This is the tread of a cleaning robot's driven wheel, which runs on wet shop tiles and must neither slip nor creep on its drum. The drum is a plain aluminium cylinder 98 mm in diameter and 43 mm long, its axis stands 57 mm above the floor, and from the drum's inboard end there is room for 10 mm inboard, where a brake begins, and 60 mm outboard. Each wheel carries up to 200 N and 12 N m at peak, turns on the spot, and is one of 3,000 a year.

The axle height fixes the outside at 114 mm and the drum fixes the bore at 98, which leaves 8 mm of tread. I mould it in TPU, which resists scuffing when the wheel turns on the spot, and bond it to the drum.

The bond has little to do: 12 N m on 49 mm radius is 245 N, over 98π × 43 = 13,200 mm², or 0.02 MPa. No ribs or keys are needed, and the bore stays plain.

The tyre is 50 mm wide, so it covers the whole drum and overhangs it at both ends. Both outer edges are rounded to 7 mm, which leaves a flat tread of 36 mm and no sharp edge to catch on tile joints. The mould parts round the middle of the tread, so both rounded edges draw freely. Grip on wet tiles is to be tested.

The part in build123d (millimetres):

```python
"""Tyre. z is the wheel's axis and points outboard; z = 0 is the tyre's inboard face, 5 mm inboard of the drum's inboard end."""

from build123d import *

WHEEL_D = 114
WHEEL_W = 50
TYRE_EDGE = 7
DRUM_D = 98


def turned(*profile):
    """A solid of revolution about z through (diameter, z) points."""
    with BuildPart() as body:
        with BuildSketch(Plane.XZ):
            Polygon(*[(d / 2, z) for d, z in profile], align=None)
        revolve(axis=Axis.Z)
    return body.part


def tube(d, bore, z0, z1):
    return turned((bore, z0), (d, z0), (d, z1), (bore, z1))


with BuildPart() as tyre:
    add(tube(WHEEL_D, DRUM_D, 0, WHEEL_W))
    fillet(tyre.edges().filter_by(GeomType.CIRCLE).sort_by(SortBy.RADIUS)[-2:], TYRE_EDGE)

result = tyre.part
```
